Where a drive motor enters the track of a wall-climbing robot, its mount's flange and screw heads lie open to spray and dirt. This part covers them; 80 a year are needed. Measured from the plate face that the flange lies on, the flange is 70 mm across and 3.5 mm thick, and it sits in a round recess 79.4 mm across and 3 mm deep. Only about a third of the recess has a wall, on the side of the chassis rail; round the rest the plate ends 38.7 mm from the axis. The cover goes on last, over a motor of 43 mm diameter. Three M3 threads in the plate, on a 61 mm circle, can be reached through clear holes in the flange. From 3 mm upwards a chassis rail stands beside it, 38.8 mm from the axis at its nearest corner. There is no load beyond knocks.

A cover that takes only knocks and water can be plastic. HDPE is tough and takes up hardly any water, and a ring like this is quickly turned.

The outside is 76.4 mm, which ends 0.5 mm inside the plate's round end and leaves 1.5 mm to the recess's wall where there is one. A 70.4 mm pocket fits over the flange. It is 3.3 mm deep against the flange's 3.5 mm, so the cap seats on the flange and its rim stays 0.2 mm clear of the plate; the screws then clamp cap and flange together.

The middle hole is 46 mm, because the cap has to slide over the 43 mm motor. Above the flange 2.5 mm of plastic remains under the three screw heads. The outer edge is rounded to 3 mm. The rounding starts 3 mm up, so the cap falls away from the rail's corner only above the rail's lower edge. At that edge an outside of 77.4 mm, flush with the plate's end, would leave just 0.1 mm, and the cap can shift 0.2 mm in its 3.4 mm screw holes, so it could touch the rail. The 76.4 mm outside leaves 0.6 mm at the corner, and 0.4 mm with the cap shifted.

CAD program (OpenSCAD, mm):

```openscad
// Inner cap.

$fn = 180;

CLEAR_M3 = 3.4;  // clearance hole
EDGE = 0.4;  // lead-in on shafts and bores
INNER_CAP_D = 76.4;  // clears the rail's corner, even when the cap shifts in its screw holes
CAP_PLAY = 0.2;
MOUNT_FLANGE_D = 70;
MOUNT_FLANGE_T = 3.5;
MOUNT_PCD = 61;
INNER_CAP_T = 6;
INNER_CAP_HOLE = 46;
INNER_CAP_ROUND = 3;
eps = 0.01;

module ring_of(diameter, count, start = 0) {
    for (k = [0 : count - 1])
        rotate([0, 0, start + 360 * k / count])
            translate([diameter / 2, 0, 0])
                children();
}

// Half section: rounded outside, stepped bore with broken edges.
module half_section() {
    outer_r = INNER_CAP_D / 2;
    recess_r = MOUNT_FLANGE_D / 2 + CAP_PLAY;
    hole_r = INNER_CAP_HOLE / 2;

    polygon(concat(
        [[recess_r + EDGE, CAP_PLAY], [outer_r, CAP_PLAY]],
        [for (a = [0 : 3 : 90])
            [outer_r - INNER_CAP_ROUND + INNER_CAP_ROUND * cos(a),
             INNER_CAP_T - INNER_CAP_ROUND + INNER_CAP_ROUND * sin(a)]],
        [[hole_r + EDGE, INNER_CAP_T],
         [hole_r, INNER_CAP_T - EDGE],
         [hole_r, MOUNT_FLANGE_T + EDGE],
         [hole_r + EDGE, MOUNT_FLANGE_T],
         [recess_r, MOUNT_FLANGE_T],
         [recess_r, CAP_PLAY + EDGE]]
    ));
}

module inner_cap() {
    difference() {
        rotate_extrude() half_section();
        ring_of(MOUNT_PCD, 3, 60)
            cylinder(d = CLEAR_M3, h = INNER_CAP_T + eps);
    }
}

inner_cap();
```
